Inside a 15 kV elbow, the air round the lug and the bushing's nose must carry no voltage. Design the live screen that encloses them and also latches the elbow to the bushing. Datum: socket axis (−Y) crossing cable axis (+X).

Bushing: 31 mm nose ending at y = −25.5, 27 mm groove at −31.5, cone 32 mm across at −35, growing to 41 at −113. The elbow must let go at 222 to 890 N.

Lug: 14.5 mm across, x = −9 to 69, with a flat at y = −4.5 as far as x = 11. It must not turn. A 12.7 mm probe screws into the flat, and its 7.5 mm end reaches y = 12.5. Cable of 16.1 to 23 mm starts behind the lug.

Keep 7.5 mm clear of earthed skin: a flat at y = 23, radius 20.3 on the cable leg, and radius 28.7 on the socket leg at y = −25.5. Yearly need: 100,000.

A screen that must also snap over a nose has to be conductive and elastic, so this is semiconductive EPDM, injected round two cores.

Its top stands at y = 15.5 and its arm has a radius of 12 mm. That leaves 7.5 and 8.3 mm to the earthed skin. The arm runs to x = 88, so it grips 19 mm of cable insulation behind the lug. Both open ends are rounded and curl away from the bores, which keeps the field's peak in solid rubber.

The locking ring is 27 mm across at its rounded crest and stretches 4 mm over the nose. Its entry side slopes at about 36° to the axis. Its holding side stands at 55° to the axis, so the pull builds up before it lets go. The release force is to be tested.

A D-shaped nest squeezes the lug's tab by 0.25 mm a side, which takes up its voltage and stops it turning. A 14 mm throat passes the probe.

CAD program (CadQuery, mm):

```python
"""Inner insert. A Faraday cage round the lug and the bushing's nose, with the locking ring."""

from math import radians, tan
import cadquery as cq

SHOULDER_D, CONE_FOOT_D, CONE_TIP_D, CONE_L = 65.5, 41, 32, 78
GROOVE_D, GROOVE_L, BUSHING_NOSE_D, BUSHING_L = 27, 81.5, 31, 87.5  # from its shoulder; the groove where its flanks meet
SQUEEZE = 1.2  # the elbow's socket is this much smaller across than the bushing
FACE_Y = -125
RECESS_Y = -113
RECESS_R, MOUTH_R, CONE_END_R, LOCK_R, FLOOR_R = (
    (d - SQUEEZE) / 2 for d in (SHOULDER_D, CONE_FOOT_D, CONE_TIP_D, GROOVE_D, BUSHING_NOSE_D))
CONE_END_Y, LOCK_Y, FLOOR_Y = (RECESS_Y + length for length in (CONE_L, GROOVE_L, BUSHING_L))
LOCK_FLANK = 55  # the locking ring's holding side, from the axis
THROAT_R, POCKET_Y, POCKET_R = 7, 13.2, 5.1  # they clear the probe and its pilot
CABLE_R = 7.5
SCREEN_X = 146  # from here on the earthed skin grips the cable
CAGE_R, CAGE_X = 12, 88
CUP_R, CUP_Y, DOME_R, DOME_Y = 20.5, -46, 14, 15.5
RIM_OUT, RIM_IN, RIM_SINK = 2.8, 2, 0.55  # radii of both ends; the inner one meets the bore at 45 degrees
NEST_GRIP, NEST_PLAY, NEST_LEAD = 0.25, 0.5, 3  # round the lug's tab: a side, at its end, and the lead-in
LUG_D = 14.5
LUG_X0 = -9
FLAT_X = 11
FLAT_Y = -4.5


def outline(*corners):
    """A sketch in XY through corners (x, y) or (x, y, fillet radius)."""
    points = [c[:2] for c in corners]
    sketch = cq.Sketch().polygon(points + points[:1])
    for x, y, radius in (c for c in corners if len(c) == 3):
        sketch = sketch.vertices(cq.selectors.NearestToPointSelector((x, y, 0))).fillet(radius).reset()
    return sketch


def turned(profile, axis):
    """The profile revolved about an axis through the origin."""
    return cq.Workplane("XY").placeSketch(profile).revolve(360, (0, 0, 0), axis)


def socket_room():
    """The elbow's whole socket. The insert has only its part from y = -46 up: the cone's end, the locking ring, and the probe's throat and pocket."""
    flank_y = LOCK_Y + (FLOOR_R - LOCK_R) / tan(radians(LOCK_FLANK))
    throat_y = FLAT_Y + NEST_GRIP + 1
    return turned(
        outline((0, FACE_Y), (RECESS_R + 1.3, FACE_Y), (RECESS_R, FACE_Y + 1.5, 2), (RECESS_R, RECESS_Y, 4),
                (MOUTH_R, RECESS_Y, 3), (CONE_END_R, CONE_END_Y, 1.5), (LOCK_R, LOCK_Y, 1.5),
                (FLOOR_R, flank_y, 1), (FLOOR_R, FLOOR_Y, 2), (THROAT_R, FLOOR_Y, 1),
                (THROAT_R, throat_y), (POCKET_R, throat_y), (POCKET_R, POCKET_Y, 1), (0, POCKET_Y)),
        (0, 1, 0))


def cable_room():
    """The bore for lug and cable. It ends in a nest that grips the lug's tab, takes its voltage and turns its flat to the socket."""
    end_x, lead_x = LUG_X0 - NEST_PLAY, FLAT_X - NEST_PLAY
    nest_r, key_y = LUG_D / 2 - NEST_GRIP, FLAT_Y + NEST_GRIP
    bore = turned(
        outline((end_x, 0), (end_x, nest_r, 0.8), (lead_x, nest_r), (lead_x + NEST_LEAD, CABLE_R),
                (SCREEN_X, CABLE_R), (SCREEN_X, 0)),
        (1, 0, 0))
    key = (
        cq.Workplane("XY")
        .polyline([(end_x, -CABLE_R), (lead_x, -CABLE_R), (lead_x - NEST_LEAD, key_y), (end_x, key_y)])
        .close()
        .extrude(CABLE_R, both=True)
    )
    return bore.cut(key)


def cage():
    """The outside of the inner insert. Its ends curl away from both bores, so that the field peaks in solid rubber."""
    cup_r = CONE_END_R + (MOUTH_R - CONE_END_R) * (CONE_END_Y - CUP_Y - RIM_IN) / CONE_L - RIM_SINK
    arm_r = CABLE_R - RIM_SINK
    cup = turned(
        outline((0, CUP_Y + RIM_OUT), (-cup_r, CUP_Y + RIM_OUT), (-cup_r, CUP_Y, RIM_IN), (-CUP_R, CUP_Y, RIM_OUT),
                (-CUP_R, FLOOR_Y, 20), (-DOME_R, DOME_Y, 7), (0, DOME_Y)),
        (0, 1, 0))
    arm = turned(
        outline((0, 0), (0, CAGE_R), (CAGE_X, CAGE_R, RIM_OUT), (CAGE_X, arm_r, RIM_IN),
                (CAGE_X - RIM_OUT, arm_r), (CAGE_X - RIM_OUT, 0)),
        (1, 0, 0))
    return cup.union(arm)


result = cage().cut(socket_room()).cut(cable_room())
```
